This part carries a servomotor's torque across a robot's elbow into a reducer. Distances are from the motor's mounting face toward the reducer.

The motor's hollow shaft stands out 17 mm. Its bore is 22 mm, 40 mm deep, with a keyway for a 6 × 28 key (DIN 6885) and, opposite the key, an M6 set screw at 10 mm. At 206 to 213 mm a lip seal for a 24 mm shaft parts the dry side from the oil. At 232 to 244 mm three planet gears, module 1.25 with 89 teeth, stand round the axis at 66.25 mm centres. The back of the reducer's carrier is at 246 mm. At 146 mm a turning tube, 55 mm across, crosses the shaft at a right angle, with its axis 41 mm to one side.

Torque is 28 Nm steady and 74 Nm at peak, either way, at up to 4,700 rpm. The motor's bearings must not be pressed on in fitting. Quantity: 1,500 a year.

The centre distance settles the teeth: 2 × 66.25 / 1.25 − 89 = 17. At peak each of the three meshes carries 74 / 0.0106 / 3 = 2.3 kN on a small tooth, so the part is 16MnCr5, hobbed and case-hardened. The hard skin also suits the seal, which rubs at 5.9 m/s.

Gear and shaft are one piece, 268 mm long. The teeth are 15 mm wide and overlap the planets at both ends. Behind them an 18 mm neck, just under the tooth root, lets the hob run out. It is the thinnest section: 74 Nm twists it to 65 MPa.

The shaft is 24 mm through the seal and up to the motor, where its step meets the hollow shaft's end. It clears the crossing tube by 41 − 27.5 − 12 = 1.5 mm, so it can't grow much there. The tail is 21.97 mm, so it slides in by hand. It has a seat for the 6 × 28 key and, on the other side, a pocket 1 mm deep for the set screw's tip, which keeps it from creeping out.

The shaft goes through the fitted seal teeth first. A sharp corner where the 24 mm part starts behind the neck could cut the seal's lip and let oil into the dry side. So that part starts with a smooth lead-in from 21.5 mm to 24 mm over 3 mm, which ends 1 mm short of the seal.

The teeth can cut the lip too. They are 23.75 mm across, wider than the lip at rest, and with a plain 0.5 mm chamfer they would start at 22.75 mm and could catch it. Their front ends have a lead-in from 21.5 mm to 23.75 mm over 2 mm, which trims the tips along only 1 mm of the 12 mm mesh. Their edges are brushed to a smooth 0.2 mm radius before hardening. The shaft is greased and pushed in without turning until the teeth are past the lip; they meet the planets only after that. Whether the lip stays whole must be tried on the first shafts.

CAD program (FreeCAD, mm):

```python
"""Pinion shaft of the elbow, axis A3. z = 0 is its toothed end, 245 mm from the motor's mounting face; z rises toward the motor."""

import math
import FreeCAD as App
import Part
from FreeCAD import Vector

X = Vector(1, 0, 0)
Z = Vector(0, 0, 1)

SLIP = 0.03
BACKLASH = 0.12
MODULE = 1.25
SUN = 17
WIDTH = 15
TAIL_D, TAIL_LONG, SLEEVE_OUT = 22, 40, 17
ROTOR_SCREW_Z = -10
NECK_D, NECK_END = 18, 28
BODY_D, BODY_END = 24, 228
TEETH_D = 23.75
END = BODY_END + TAIL_LONG
EDGE = 0.5
KEY_SEAT = 3.5
POCKET_D, POCKET = 6.2, 1
MOTOR_KEY = (6, 28)
LEAD_D = 21.5  # where both lead-ins start, to open the seal's lip


def spaced(count, first=0.0):
    return [first + k * 360 / count for k in range(count)]


def turned(profile):
    """Revolves corners (radius, place along the axis)."""
    points = [Vector(0, r, z) for r, z in profile]
    face = Part.Face(Part.makePolygon(points + points[:1]))
    return face.revolve(Vector(0, 0, 0), Z, 360)


def flank(module, teeth):
    """(radius, half the tooth's angle in radians) at the root, and at three places up the involute."""
    pitch = module * teeth / 2
    base, root, tip = pitch * math.cos(math.radians(20)), pitch - 1.25 * module, pitch + 1.05 * module
    involute = lambda r: math.tan(a := math.acos(min(base / r, 1))) - a
    low = max(base, root)
    return [(r, (math.pi * module / 2 - BACKLASH) / 2 / pitch + involute(pitch) - involute(r)) for r in (root, low, (low + tip) / 2, tip)]


def tooth_gap(module, teeth):
    """The gap between two teeth, about +X."""
    upper = [Vector(r * math.cos(math.pi / teeth - a), r * math.sin(math.pi / teeth - a), 0) for r, a in flank(module, teeth)]
    root, low, middle, tip = upper
    root2, low2, middle2, tip2 = [Vector(p.x, -p.y, 0) for p in upper]
    outer = Vector(tip.x + module, 0, 0)
    edges = [
        Part.LineSegment(root, low).toShape(),
        Part.Arc(low, middle, tip).toShape(),
        Part.LineSegment(tip, outer).toShape(),
        Part.LineSegment(outer, tip2).toShape(),
        Part.Arc(tip2, middle2, low2).toShape(),
        Part.LineSegment(low2, root2).toShape(),
        Part.LineSegment(root2, root).toShape(),
    ]
    return Part.Face(Part.Wire(edges))


def key_shape(d, z, wide, long):
    """A round-ended key, or its seat, on the +X side of a shaft."""
    x, r, half = d / 2 - KEY_SEAT, wide / 2, (long - wide) / 2
    a, b = Vector(x, r, z - half), Vector(x, r, z + half)
    c, e = Vector(x, -r, z + half), Vector(x, -r, z - half)
    wire = Part.Wire([
        Part.LineSegment(a, b).toShape(),
        Part.Arc(b, Vector(x, 0, z + half + r), c).toShape(),
        Part.LineSegment(c, e).toShape(),
        Part.Arc(e, Vector(x, 0, z - half - r), a).toShape(),
    ])
    return Part.Face(wire).extrude(X * wide)


def tail_pocket():
    r = POCKET_D / 2
    z = END - TAIL_LONG + SLEEVE_OUT + ROTOR_SCREW_Z
    bore = Part.makeCylinder(r, POCKET, Vector(-TAIL_D / 2, 0, z), X)
    point = Part.makeCone(r, 0, 0.6 * r, Vector(-TAIL_D / 2 + POCKET, 0, z), X)
    return bore.fuse(point)


tail_r = (TAIL_D - SLIP) / 2
piece = turned([
    (0, 0),
    (LEAD_D / 2, 0),
    (TEETH_D / 2, 2),
    (TEETH_D / 2, WIDTH),
    (NECK_D / 2, WIDTH),
    (NECK_D / 2, NECK_END),
    (LEAD_D / 2, NECK_END),
    (BODY_D / 2, NECK_END + 3),
    (BODY_D / 2, BODY_END - EDGE),
    (BODY_D / 2 - EDGE, BODY_END),
    (tail_r, BODY_END),
    (tail_r, END - EDGE),
    (tail_r - EDGE, END),
    (0, END),
])

# A tooth stands on +X
# The edges of the teeth are brushed to a 0.2 mm radius, which is not drawn
gap = tooth_gap(MODULE, SUN).extrude(Z * WIDTH)
piece = piece.cut([gap.rotated(Vector(0, 0, 0), Z, a) for a in spaced(SUN, 180 / SUN)])

piece = piece.cut(key_shape(TAIL_D, END - TAIL_LONG / 2, *MOTOR_KEY))
piece = piece.cut(tail_pocket())

result = piece
Part.show(result)
```
